Last gear of a toy car's drive: it turns the wheel's shaft at 3/10 of its pinion's speed, up to 500 rpm, with 12 mN m at stall.

Measure from the inner face of the shaft's 3.2 mm collar, inward along the shaft. The gear sits against that collar on a knurled seat of 2.1 mm, about 5 long. The pinion has 9 teeth of module 0.4 and 20°, shifted by +0.4; its centre is 7.8 away and its teeth run from 0 to 2.2. On the same pin, a wheel of 11.3 mm diameter turns from 2.2 to 3.5. The frame's bearing face is at 5.6, and this gear should also limit the shaft's inward play. The case leaves a radius of 6.7 round the shaft. Grease is present. We need 400,000 a year.

The ratio asks for 30 teeth. I shift them by −0.4 to match the pinion, which keeps the centre distance at 0.4 × 39/2 = 7.8 mm. The tip radius of 6.24 clears the case. Acetal, injection moulded, runs well against a small pinion, and the tooth force is only 12/6 = 2 N.

The teeth are 1.8 mm wide, so they stop 0.4 short of the neighbouring wheel. That wheel comes within 2.16 mm of the shaft's centre, so the hub can only be slim. It is 3.7 mm across at its end and slightly wider at the root for draft.

The hub is 5.45 long in all. This leaves 0.15 mm of play to the frame and gives the press fit its length. The bore is 2.02 on a 2.1 knurl, a stretch of 4%, with a lead-in at the toothed face, which goes on first. Teeth and hub lie in one mould half, so they stay concentric.

CAD program (FreeCAD, mm):

```python
"""Output gear."""

import math
import FreeCAD as App
import Part
from FreeCAD import Vector

DRAFT = 0.7
MODULE = 0.4
OUTPUT_TEETH = 30
SHIFT = 0.4
BACKLASH = 0.08
OUTPUT_Z = 9.45
OUTPUT_TEETH_Z = 13.1
OUTPUT_END = 14.9
SEAT_D = 2.1
PRESS = 0.08


def sin(degrees):
    return math.sin(math.radians(degrees))


def cos(degrees):
    return math.cos(math.radians(degrees))


def slope(length):
    return abs(length) * math.tan(math.radians(DRAFT))


def post(at, d, tip, root):
    """A drafted round along Z: d at its tip, wider at its root."""
    return Part.makeCone(d / 2, d / 2 + slope(root - tip), abs(root - tip), Vector(*at, tip), Vector(0, 0, root - tip))


def gear_outline(teeth, shift, addendum=1):
    """Involute teeth of 20 degrees, the first one along X."""
    pitch = MODULE * teeth / 2
    base, tip, root = pitch * cos(20), pitch + MODULE * (addendum + shift), pitch - MODULE * (1.25 - shift)
    thick = MODULE * (math.pi / 2 + 2 * shift * sin(20) / cos(20)) - BACKLASH / 2
    start, edges = max(base, root), []

    def involute(r):
        a = math.acos(min(base / r, 1))
        return math.tan(a) - a

    def at(r, side, tooth):
        angle = 2 * math.pi * tooth / teeth + side * (thick / 2 / pitch + involute(pitch) - involute(r))
        return Vector(r * math.cos(angle), r * math.sin(angle), 0)

    for k in range(teeth):
        for side in (-1, 1):
            edges.append(Part.Arc(at(start, side, k), at((start + tip) / 2, side, k), at(tip, side, k)).toShape())
            if start > root:
                edges.append(Part.makeLine(at(root, side, k), at(start, side, k)))
        edges.append(Part.makeLine(at(tip, -1, k), at(tip, 1, k)))
        edges.append(Part.makeLine(at(root, 1, k), at(root, -1, k + 1)))
    return Part.Face(Part.Wire(Part.sortEdges(edges)[0]))


def bore(d, z0, z1, lead=0.2):
    """A through bore with a lead-in at its lower mouth."""
    mouth = Part.makeCone(d / 2 + lead, d / 2, lead, Vector(0, 0, z0))
    return mouth.fuse(Part.makeCylinder(d / 2, z1 - z0 - lead, Vector(0, 0, z0 + lead)))


length = OUTPUT_END - OUTPUT_Z
gear = gear_outline(OUTPUT_TEETH, -SHIFT).extrude(Vector(0, 0, OUTPUT_END - OUTPUT_TEETH_Z))
gear = gear.fuse(post((0, 0), 3.7, length, 0.5)).removeSplitter()
gear = gear.cut(bore(SEAT_D - PRESS, 0, length))

result = gear
Part.show(result)
```
